Design the shelf in a greeter robot's chest; 40 a year. Datum: the body's axis at the shelf's top, y to the rear.

- Below: four 12 mm posts, tapped M5, at (±53, ±48).
- Above: two shoulder plates, tapped M4 from below at x = ±62, y = −10 and 34; a circuit board on M3 screws at (±43.5, 1.5) and (±43.5, 52.5); a screen bracket on M4 screws at (±14, −72).
- The torso's back is screwed on from behind at x = ±18, against y = 58, 4 mm down.
- Cables rise through a 30 mm grommet at (0, −24).
- A 7 mm screwdriver must pass at x = ±37.5. Its line crosses the top at y = −52 and falls 15° to the rear.

The screen weighs 15 N at y = −138 and may be pulled forward with 60 N, 62 mm up. Stay within an oval 210 wide and 180 deep.

Everything here meets one flat level, so the shelf is a single laser-cut plate of 6061-T6, drilled and tapped in a jig. It is 8 mm thick: the torso's M4 screws go into its rear edge, and that leaves 2 mm of metal above and below the thread.

The body is 144 x 116 mm. A nose 64 mm wide runs forward to y = −85 for the screen bracket. The screwdriver passes through the plate's thickness until about y = −8, so two 11 mm notches, open to the front, run back to y = −4.

The notches make the nose a cantilever. It is weakest beside the cable hole, where 34 mm of width remains. There the screen gives 60 × 0.066 + 15 × 0.114 = 5.7 N m, or about 16 MPa, which is low for this alloy. Posts and shoulder plates get clearance holes; board and bracket get threads, so no nuts are needed below. Outline corners have 4 mm radii.

The part in OpenSCAD (millimetres):

```openscad
// Chest shelf. z = 0 is its underside; the brief's datum, the top, is at z = 8.

$fn = 96;
eps = 0.01;

SIDES = [1, -1];  // left, right

// The four corners (+-x, +-y) about a point.
function grid(x, y, at = [0, 0]) =
    [for (j = SIDES, i = SIDES) [at[0] + i * x, at[1] + j * y]];

// M4 thread
PITCH_M4 = 0.7;
TAP_DRILL_M4 = 3.3;
// clearance holes
CLEAR_M4 = 4.5;
CLEAR_M5 = 5.5;

DECK_WAY_D = 30;
BUS_BOARD = [96, 60];
BUS_AT = [0, 27];
BOARD_EDGE = 4.5;  // mounting holes from the edges
SHOULDER_Y = 12;
BACK_SCREWS = [for (s = SIDES) s * 18];
VESA = grid(37.5, 37.5);  // VESA 75, M4
BRACKET_SCREWS = [for (s = SIDES) [s * 14, -72]];
CHEST_POSTS = grid(53, 48);
PLATE_T = 8;
SHELF_HALF = 72;
SHELF_FRONT = -58;
SHELF_BACK = 58;
SHELF_NOSE = [32, -85];
SHELF_WAY = [0, -24];  // for the cables
SHELF_NOTCH = -4;  // the end of the notches for the screen's lower screws
SHELF_R = 4;
GEAR_PLATE_X = 66;
GEAR_PLATE_SCREWS = [-22, 22];

function board_holes(size, at = [0, 0]) =
    grid(size[0] / 2 - BOARD_EDGE, size[1] / 2 - BOARD_EDGE, at);

PLATE_FEET = [for (s = SIDES, y = GEAR_PLATE_SCREWS)
    [s * (GEAR_PLATE_X - PLATE_T / 2), SHOULDER_Y + y]];

module drill_through(points, d) {
    for (p = points)
        translate([p[0], p[1], -eps])
            cylinder(d = d, h = PLATE_T + 2 * eps);
}

// An M4 thread, and its core hole three pitches deeper.
module tap_blind_m4(depth) {
    translate([0, 0, -eps]) {
        cylinder(d = 4, h = depth + eps);
        cylinder(d = TAP_DRILL_M4, h = depth + 3 * PITCH_M4 + eps);
    }
}

// A rectangle centred on x, from y0 to y1.
module strip(width, y0, y1) {
    translate([-width / 2, y0])
        square([width, y1 - y0]);
}

module sharp_outline() {
    difference() {
        union() {
            strip(2 * SHELF_HALF, SHELF_FRONT, SHELF_BACK);
            strip(2 * SHELF_NOSE[0], SHELF_NOSE[1], SHELF_BACK);
        }
        // the screen's lower screws ride in through these, on a straight driver
        for (s = SIDES)
            translate([s * VESA[0][0], 0])
                strip(2 * (VESA[0][0] - SHELF_NOSE[0]), SHELF_NOTCH - 90, SHELF_NOTCH);
    }
}

module outline() {
    difference() {
        // round the inner and outer corners
        offset(r = SHELF_R)
            offset(r = -2 * SHELF_R)
                offset(delta = SHELF_R)
                    sharp_outline();
        translate(SHELF_WAY)
            circle(d = DECK_WAY_D);
    }
}

module shelf() {
    difference() {
        linear_extrude(height = PLATE_T)
            outline();
        drill_through(CHEST_POSTS, CLEAR_M5);
        drill_through(PLATE_FEET, CLEAR_M4);
        drill_through(BRACKET_SCREWS, 4);
        drill_through(board_holes(BUS_BOARD, BUS_AT), 3);
        for (x = BACK_SCREWS)
            translate([x, SHELF_BACK, PLATE_T / 2])
                rotate([90, 0, 0])
                    tap_blind_m4(10);
    }
}

shelf();
```
